Ice cream freezes on the inside of this cylinder and is scraped off by turning blades made for a 96 mm bore. Refrigerant flows round the outside at up to 19 bar, and must sweep the whole cooled length rather than take a short cut. The mix inside is at 0 to 2 bar.

All lengths are from the front face. A front plate, 8 thick, has a 102.3 hole. The removable head centres in the cylinder with a pilot 96.85 across and 3 long. A jacket tube, 110 inside, is welded on from 14 to 270, with refrigerant ports on top at 40 and 240. A rear plate has its face at 320 and a recess 104.1 across and 2 deep. A 12 mm mix inlet tube enters from above at 300, and a probe touches the outside at 305, 52 from the axis.

Food contact, washed daily. 200 a year.

Blades need a smooth, round bore, so I start from honed 304 tube and turn the rest: 322 long, so that its tail enters the rear plate's recess by 2.

To guide the refrigerant, a channel 21 wide and 4.4 deep is cut like a thread, eight turns at a lead of 24. The 3 mm lands reach 109.8, close under the jacket, so the flow must go round. Ring grooves at 26 to 52 and 218 to 248 join the channel to the two ports.

Whole rings would lie open to the first and last turns almost all the way round, so part of the flow could take the short way between port and channel, and only the six turns between would be sure to be swept. So each ring keeps a land 3 wide right across it, starting 7 from the middle of its port: seen from the front, left of the front port and right of the rear one. That leaves the flow one way round, through all eight turns.

Beside the ports, rings of full width would leave only 0 to 0.5 of wall to the neighbouring turn, too thin to cut. So from its land to 40° beyond the middle of its port, the front ring ends at 49 and the rear one starts at 221, which leaves 3. The rings are milled, not turned, and 0.1 shallower than the channel, so that this second cut can't thin the wall under it.

Under the channel the wall is 2.5. At 19 bar outside and no pressure inside, the hoop stress is 1.9 x 50.5 / 2.5 = 38 N/mm². A plain tube of that wall would buckle only near 70 bar, and the lands help further.

The front end is 102 across for its plate, with a 97 seat, 3.5 deep, for the head. The tail is 104 across and has a 12.1 hole for the inlet, behind the jacket.

The part in CadQuery (millimetres):

```python
"""Barrel."""

import cadquery as cq

BORE, BARREL_L, BARREL_SPIGOT, BARREL_COLLAR, BARREL_WAIST, BARREL_TAIL = 96, 320, 102, 109.8, 101, 104
COLLAR_Y, TAIL_Y, INLET_Y, REGISTER = 8, 278, 300, 2  # along the barrel; its tail stands in the rear plate
CHANNEL_LEAD, CHANNEL_W, CHANNEL_TURNS, HEADERS = 24, 21, 8, ((26, 52), (218, 248))  # the refrigerant winds round the barrel at 4 m/s and carries its oil along
PORT_D = 12
HEAD_SEAT = 97
PILOT_L = 3
SEAT_L = PILOT_L + 0.5


def helical_groove(body, section, lead, radius, starts, place):
    """Cuts a groove of that (radius, height) section, one turn from each start."""
    helix = cq.Wire.makeHelix(lead, lead, radius)
    turn = cq.Workplane("XZ").polyline(section).close().sweep(helix, isFrenet=True).val()
    for z in starts:
        body = body.cut(cq.Workplane(obj=turn.moved(place * cq.Location((0, 0, z)))))
    return body


CHANNEL_START = sum(HEADERS[0]) / 2
HEADER_RISE = 0.1  # the rings are milled this much shallower than the channel, and leave its floor alone
# For each ring, its arcs: shifts of its two ends along the barrel, and degrees from the top to the right; the gap between the arcs is the land beside its port
HEADER_ARCS = ([(0, 0, 40, 348.5), (0, -3, -8, 40)], [(0, 0, 11.5, 320), (3, 0, -40, 8)])

r, root, end, half = BARREL_COLLAR / 2, BARREL_WAIST / 2, BARREL_L + REGISTER, CHANNEL_W / 2

barrel = (
    cq.Workplane("XY")
    .polyline([
        (BORE / 2, SEAT_L),
        (HEAD_SEAT / 2, SEAT_L),
        (HEAD_SEAT / 2, 0.5),
        (HEAD_SEAT / 2 + 0.5, 0),
        (BARREL_SPIGOT / 2, 0),
        (BARREL_SPIGOT / 2, COLLAR_Y),
        (r, COLLAR_Y),
        (r, TAIL_Y),
        (BARREL_TAIL / 2, TAIL_Y),
        (BARREL_TAIL / 2, end),
        (BORE / 2, end),
    ])
    .close()
    .revolve(360, (0, 0, 0), (0, 1, 0))
)

barrel = helical_groove(
    barrel,
    [(r + 1, -half), (root, -half), (root, half), (r + 1, half)],
    CHANNEL_LEAD,
    r,
    [CHANNEL_START + CHANNEL_LEAD * k for k in range(CHANNEL_TURNS)],
    cq.Location(cq.Plane(origin=(0, 0, 0), xDir=(0, 0, 1), normal=(0, 1, 0))),
)

for (a, b), arcs in zip(HEADERS, HEADER_ARCS):
    for da, db, start, stop in arcs:
        ring = (
            cq.Workplane("XY")
            .polyline([(r + 1, a + da), (root + HEADER_RISE, a + da), (root + HEADER_RISE, b + db), (r + 1, b + db)])
            .close()
            .revolve(stop - start, (0, 0, 0), (0, 1, 0))
            .rotate((0, 0, 0), (0, 1, 0), start - 90)
        )
        barrel = barrel.cut(ring)

port = cq.Workplane("XY", origin=(0, INLET_Y, 0)).circle((PORT_D + 0.1) / 2).extrude(r)
barrel = barrel.cut(port)

result = barrel
```
